Background: a welded machine bed stands on four legs. This is the rear one, used at both corners, 120 a year.

Datum: the leg's vertical axis, with z = 0 on top of its foot plate. Sizes in mm; y points rearward.
- The top frame's underside is at z = 500. A cross tube 100 wide covers y -20 to 80. A side tube covers 5 to 105 outboard and ends against it at y = -20. The leg must carry both.
- Rails 50 wide, z 83 to 183, are welded to the leg's inner and front sides. The inner one covers y 20 to 70, the front one 20 to 70 outboard. An arm of the same section, centred on the axis, is welded to its rear.
- That arm brings 220 N m from a tank shelf. The leg also takes 3 kN downward.
- On the left-hand leg a cable tray is held to the outer side by two M5 screws at z = 223, y = ±40. There is no access for nuts.
- Indoor workshop.

The leg has to reach under two tubes that meet off its axis, and that sets its width. I take 140 mm square tube: it overlaps the side tube by 65 x 50 mm, where a 100 mm leg would have only 45 x 30. It also leaves a flat face for tray screws 80 mm apart. The rails lie on flat wall for 42.5 of their 50 mm; the last 7.5 mm runs out over the leg's rounded corner, and the weld must fill the gap there.

Strength is no issue. 3 kN on 2700 mm² is 1.1 MPa, and 220 N m adds about 2 MPa in the leg's section. The weakest place is the rear wall, where the arm, 50 wide, bears on the middle of a 140 mm face. That wall yields at about 235 x 5² x 100 x 4.3 N mm = 2.5 kN m, eleven times the load.

The wall is 5 mm because the tray screws need threads in it: six turns of M5. S235 welds readily to the frame.

The piece is sawn to 500 mm and gets two tapped holes in one wall, drilled in a jig. The right-hand leg keeps the same holes unused, facing inward, so that one piece serves both corners. It is painted with the bed.

The part in build123d (millimetres):

```python
"""Rear leg."""

import math
from build123d import *

X, Y, Z = Vector(1, 0, 0), Vector(0, 1, 0), Vector(0, 0, 1)
SIDES = (-1, 1)
CUT = Mode.SUBTRACT
HEAVY = 15.88
TABLE_L = 1900
TABLE_Z = 680
TABLE_T = 6
MIDDLE, BED_Z = TABLE_L / 2, TABLE_Z - TABLE_T
FRAME_H = 150
WALL = 5
FRAME_Z = BED_Z - FRAME_H
LEG = 140
LEG_Y = 80
PAD_H = 8
LEG_Z = PAD_H + HEAVY
POSTS_Y = {-1: (400, MIDDLE), 1: (MIDDLE,)}
POST_HOLE = 25
CHAIN_H = 36
Y_CHAIN_Z = 295
POST_SCREWS = [y + s * POST_HOLE for y in POSTS_Y[-1] for s in SIDES]
TRAY_SCREWS = (133, *POST_SCREWS, 1780, 1860)
TRAY_Z = Y_CHAIN_Z - CHAIN_H / 2
TRAY_HOLE = -30


def span(size, middle=0):
    return middle - size / 2, middle + size / 2


def at(point, z=Z, x=None):
    return Plane(Vector(point), x_dir=x or (Y if abs(Vector(z).X) > 0.999 else X - Vector(z) * Vector(z).X), z_dir=z).location


def bosses(points, way, d, length, mode=Mode.ADD):
    with Locations(*(at(p, way) for p in points)):
        Cylinder(d / 2, length, align=(Align.CENTER, Align.CENTER, Align.MIN), mode=mode)


def holes(points, way, d, depth):
    bosses(points, way, d, depth, CUT)


def outline(points, radius=0):
    """A sketch through the points; a third number rounds that corner."""
    with BuildSketch() as sketch:
        Polygon(*(p[:2] for p in points), align=None)
        radii = {tuple(p[:2]): p[2] if len(p) > 2 else radius for p in points}
        for r in sorted(set(radii.values()) - {0}):
            fillet([v for v in sketch.vertices() if any(radii[p] == r and math.dist(p, (v.X, v.Y)) < 1e-4 for p in radii)], r)
    return sketch.sketch


def oblong(u, v, radius=0):
    return outline([(u[0], v[0]), (u[1], v[0]), (u[1], v[1]), (u[0], v[1])], radius)


def prism(sketch, way, reach, mode=Mode.ADD):
    """Extrudes a sketch along X (drawn in y, z), Y (drawn in x, z) or Z (drawn in x, y)."""
    plane = Plane.YZ if way == X else Plane.XZ if way == Y else Plane.XY
    extrude(Pos(way * reach[0]) * (plane * sketch), reach[1] - reach[0], dir=way, mode=mode)


def box_tube(w, h, wall, way, reach):
    prism(oblong(span(w), span(h), 1.5 * wall), way, reach)
    prism(oblong(span(w - 2 * wall), span(h - 2 * wall), wall / 2), way, reach, CUT)


def leg_tube():
    box_tube(LEG, LEG, WALL, Z, (0, FRAME_Z - LEG_Z))


with BuildPart() as piece:
    leg_tube()
    holes([(-LEG / 2, y - TABLE_L + LEG_Y, TRAY_Z + TRAY_HOLE - LEG_Z) for y in TRAY_SCREWS[-2:]], X, 5, WALL)

result = piece.part
```
